Design the piece between a reducer and the customer's motor. z = 0 is the reducer's rear face, z toward the motor; the body there is 90 mm round.

Reducer side: pilot 59.97 mm, 2.5 high; M4 threads on an 81 mm circle at 30, 120, 210 and 300°; a 6 mm dowel standing 6 mm out on a 79 mm circle at 270°. Inside turns a 40 mm clamp, 44 mm over its screw heads, from z = 2 to 14. Its screws lie across the axis at z = 8, 15 mm off centre, and take a 4 mm key from the side. The hub ends at z = 16.8; its motor bore has its floor at z = −19.5.

Motor: 80 mm square flange, pilot 70 x 3, four M6 screws on a 90 mm circle at 45° to the sides, shaft 40 long. It can stick after years and must still come off.

Torque is 19.7 N m, 39.4 at peak. Splashes must stay out once the motor is on. Room: 100 mm square. 3,000 a year, light.

The shaft is 40 long and the bore's floor lies at −19.5, so the motor face must be beyond 20.5. At 22.5 the shaft's end has 2 mm to spare, and the motor's pilot clears the hub by 2.7. The piece is turned from 6061-T6 bar, since its bores decide the alignment, then milled to 90 mm square.

The M4 heads must be covered by the motor. At 30° on the 81 mm circle, their 7.5 mm counterbores leave 1.75 mm of wall to the 70 mm recess and end 1.2 mm inside the flange's edge. The fitted motor therefore closes them.

An M10 thread in one side, with an 8.5 mm hole behind it, lets the key through to the clamp screws and takes a plug afterwards. A notch in the motor face, 3 deep, reaches 6 mm under the flange for a lever. The 60 mm bore leaves 8 mm around the clamp's screw heads.

CAD program (build123d, mm):

```python
"""Motor adapter."""

import math
from build123d import *

EDGE = 0.3  # broken edges, seams and the mouths of holes
LEAD = 0.5  # lead-in of seats, spigots and shaft ends
ROOT = 0.4  # radius in turned corners
PITCH = {4: 0.7, 5: 0.8, 6: 1, 10: 1.5}
DRILL_POINT = 118
BODY_D = 90
FRONT_L = 25.5
RING_L = 36.5
REAR_L = 30
ADAPTER_L = 22.5
RING_AT = FRONT_L
REAR_AT = RING_AT + RING_L
ADAPTER_AT = REAR_AT + REAR_L
CORNERS = (45, 135, 225, 315)
MOUNT_M = 6
MOUNT_DEEP = 12
THREAD_DEEP = 12.5
ADAPTER_SCREW_CLEAR = 4.5
ADAPTER_CIRCLE = 81
ADAPTER_ANGLES = (30, 120, 210, 300)
ADAPTER_SINK_D = 7.5
ADAPTER_SINK_DEEP = 13.5
DOWEL_D = 6
DOWEL_L = 16
DOWEL_CIRCLE = 79
ADAPTER_DOWEL_ANGLE = 270
DOWEL_IN = 10  # pressed length
DOWEL_DRILL = 5.8
DOWEL_SPARE = 1  # reamed beyond the pin, and drilled beyond that
DOWEL_EASY = (DOWEL_D + 0.03, DOWEL_L - DOWEL_IN + DOWEL_SPARE)
CLAMP_SCREW_R = 15
ACCESS_AT = 100
FLANGE_W = 90
FLANGE_CORNER_D = 118
FLANGE_EDGE = 0.8
COVE_R = 1.5
ADAPTER_BORE = 60
RECESS_D = 70
RECESS_DEEP = 8
MOTOR_CIRCLE = 90
PLUG_M = 10  # a set screw, flush in the access hole
ACCESS_D = PLUG_M - PITCH[PLUG_M]
PRY_W = 8  # notch to lever the motor off
PRY_L = 11  # it reaches 6 under the motor's flange
PRY_DEEP = 3
PRY_OFFSET = 23
STANDING = (Align.CENTER, Align.CENTER, Align.MIN)


def polar(radius, degrees):
    return radius * math.cos(math.radians(degrees)), radius * math.sin(math.radians(degrees))


def drill_point(d):
    return d / 2 / math.tan(math.radians(DRILL_POINT / 2))


def half_section(*corners):
    """The half section of a turned piece. A corner is (diameter, z), (diameter, z, chamfer) or (diameter, z, 0, radius)."""
    with BuildSketch(Plane.XZ) as section:
        with BuildLine():
            Polyline([(d / 2, z) for d, z, *_ in corners], close=True)
        make_face()
        for d, z, *edge in corners:
            corner = section.vertices().sort_by_distance((d / 2, z))[0]
            if len(edge) == 1:
                chamfer(corner, edge[0])
            elif edge:
                fillet(corner, edge[1])
    return section.sketch


def on_front(circle, angles, z=0):
    """Places for holes in a face that looks toward the output."""
    return Locations(*[Location((*polar(circle / 2, a), z), (180, 0, 0)) for a in angles])


def on_back(circle, angles, z):
    """Places for holes in a face that looks toward the motor."""
    return Locations(*[(*polar(circle / 2, a), z) for a in angles])


def tapped_hole(d, deep):
    """A blind thread, drilled three pitches deeper."""
    core, drilled = d - PITCH[d], deep + 3 * PITCH[d]
    with BuildPart() as hole:
        revolve(half_section((0, 0), (d + 2 * EDGE, 0), (d, -EDGE), (d, -deep), (core, -deep), (core, -drilled), (0, -drilled - drill_point(core))), Axis.Z)
    return hole.part


def dowel_hole(d, deep):
    """A blind reamed hole, drilled smaller and deeper."""
    core, drilled = DOWEL_DRILL, deep + DOWEL_SPARE
    with BuildPart() as hole:
        revolve(half_section((0, 0), (d + 2 * EDGE, 0), (d, -EDGE), (d, -deep), (core, -deep), (core, -drilled), (0, -drilled - drill_point(core))), Axis.Z)
    return hole.part


floor, neck = ADAPTER_L - RECESS_DEEP, BODY_D - 2 * EDGE
with BuildPart() as adapter:
    revolve(half_section(
        (ADAPTER_BORE, 0, LEAD), (FLANGE_CORNER_D, 0), (FLANGE_CORNER_D, ADAPTER_L, FLANGE_EDGE),
        (RECESS_D, ADAPTER_L, LEAD), (RECESS_D, floor, 0, ROOT), (ADAPTER_BORE, floor, EDGE)), Axis.Z)
    revolve(half_section(  # the corners stand back from the body and blend into it with a cove
        (neck, -COVE_R), (neck, COVE_R, 0, COVE_R), (FLANGE_CORNER_D - 2 * FLANGE_EDGE, COVE_R),
        (FLANGE_CORNER_D + 2 * FLANGE_EDGE, COVE_R + 2 * FLANGE_EDGE), (FLANGE_CORNER_D + 2 * FLANGE_EDGE, -COVE_R)), Axis.Z, mode=Mode.SUBTRACT)
    Box(FLANGE_W, FLANGE_W, ADAPTER_L, align=STANDING, mode=Mode.INTERSECT)
    with on_back(ADAPTER_CIRCLE, ADAPTER_ANGLES, ADAPTER_L):
        CounterBoreHole(ADAPTER_SCREW_CLEAR / 2, ADAPTER_SINK_D / 2, ADAPTER_SINK_DEEP)
    with on_back(MOTOR_CIRCLE, CORNERS, ADAPTER_L):
        add(tapped_hole(MOUNT_M, MOUNT_DEEP), mode=Mode.SUBTRACT)
    with on_front(DOWEL_CIRCLE, [ADAPTER_DOWEL_ANGLE]):
        add(dowel_hole(*DOWEL_EASY), mode=Mode.SUBTRACT)
    with Locations(Location((-FLANGE_W / 2, CLAMP_SCREW_R, ACCESS_AT - ADAPTER_AT), (0, -90, 0))):  # the key's way to the clamp screws
        add(tapped_hole(PLUG_M, THREAD_DEEP), mode=Mode.SUBTRACT)
        Hole(ACCESS_D / 2, FLANGE_W / 2)
    with BuildSketch(Plane.XY.offset(ADAPTER_L)):
        with Locations((-FLANGE_W / 2, PRY_OFFSET)):
            SlotOverall(2 * PRY_L, PRY_W)
    extrude(amount=-PRY_DEEP, mode=Mode.SUBTRACT)

result = adapter.part
```
